A robot's cables roll in a loop round its base as it turns, and this guard keeps them in and hands out. Two identical guards are used per robot, 800 a year. Each stands on a ledge 78 mm above the floor against a round iron rim of 413 mm radius, which rises to 110 mm. The turning column passes overhead with its lowest face at 307 mm. The conduit reaches out to about 382 mm radius. The pair must close the front and sides but leave about 64° open at the rear, where the cables enter. Outside one guard, a stop stand leaves no access for a screwdriver near 90° from the rear. Loads are only the conduit leaning on it and knocks from people, whose hands will meet its edges.

Nothing here carries a real load, so a rolled sheet is enough: 2 mm DC01 steel, laser-cut flat with its holes and rolled to 413 mm inside radius. It leaves about 31 mm beside the conduit.

Each guard spans 147.8°. Two of them meet at the front with a gap of about 3 mm and leave the rear open. The height of 224 mm brings the top to 302 mm, 5 mm under the column's lowest face. Three 7.5 mm holes for M6 screws sit 18 mm above the lower edge, within the height of the rim. They stand at −68°, 30° and 68° from the middle; this uneven spacing keeps them clear of the stop stand whichever side the guard is used on. All long edges are rounded 0.5 mm for the hands, and the sheet is powder-coated. The four corners of the sheet have a radius of 5 mm in the laser-cut outline. Left square, the upper two could cut a hand, above all the one that stands free beside the rear opening.

The part in FreeCAD (millimetres):

```python
"""Cable guard."""

import math
import FreeCAD as App
import Part
from FreeCAD import Vector

EDGE_BREAK = 0.5
GUARD_FOOT = 78
GUARD_TOP = 302
GUARD_CORNER = 5  # in the laser-cut outline, for the hands
GUARD_RADIUS, GUARD_SHEET, GUARD_FROM, GUARD_TO = 413, 2, 32, 179.8
GUARD_SCREW_HEIGHT, GUARD_SCREWS, GUARD_HOLE = 96, (-68, 30, 68), 7.5  # degrees from a guard's middle, all clear of the end stop
Z = Vector(0, 0, 1)


def polar(radius, angle):
    return radius * math.cos(math.radians(angle)), radius * math.sin(math.radians(angle))


GUARD_MIDDLE = (GUARD_FROM + GUARD_TO) / 2

inner = polar(GUARD_RADIUS, GUARD_FROM - GUARD_MIDDLE)
outer = polar(GUARD_RADIUS + GUARD_SHEET, GUARD_FROM - GUARD_MIDDLE)
section = Part.Face(Part.makePolygon([
    Vector(*inner, GUARD_FOOT),
    Vector(*outer, GUARD_FOOT),
    Vector(*outer, GUARD_TOP),
    Vector(*inner, GUARD_TOP),
    Vector(*inner, GUARD_FOOT),
]))
guard = section.revolve(Vector(0, 0, 0), Z, GUARD_TO - GUARD_FROM)

# the short edges, across the sheet's thickness
guard = guard.makeFillet(GUARD_CORNER, [e for e in guard.Edges if e.Length < GUARD_SHEET + 0.01])

# all round the inner and the outer face
sides = sorted(guard.Faces, key=lambda f: f.Area)[-2:]
guard = guard.makeFillet(EDGE_BREAK, [e for f in sides for e in f.Edges])

for angle in GUARD_SCREWS:
    start = Vector(*polar(GUARD_RADIUS - 2, angle), GUARD_SCREW_HEIGHT)
    guard = guard.cut(Part.makeCylinder(GUARD_HOLE / 2, 6, start, Vector(*polar(1, angle), 0)))

result = guard
Part.show(result)
```
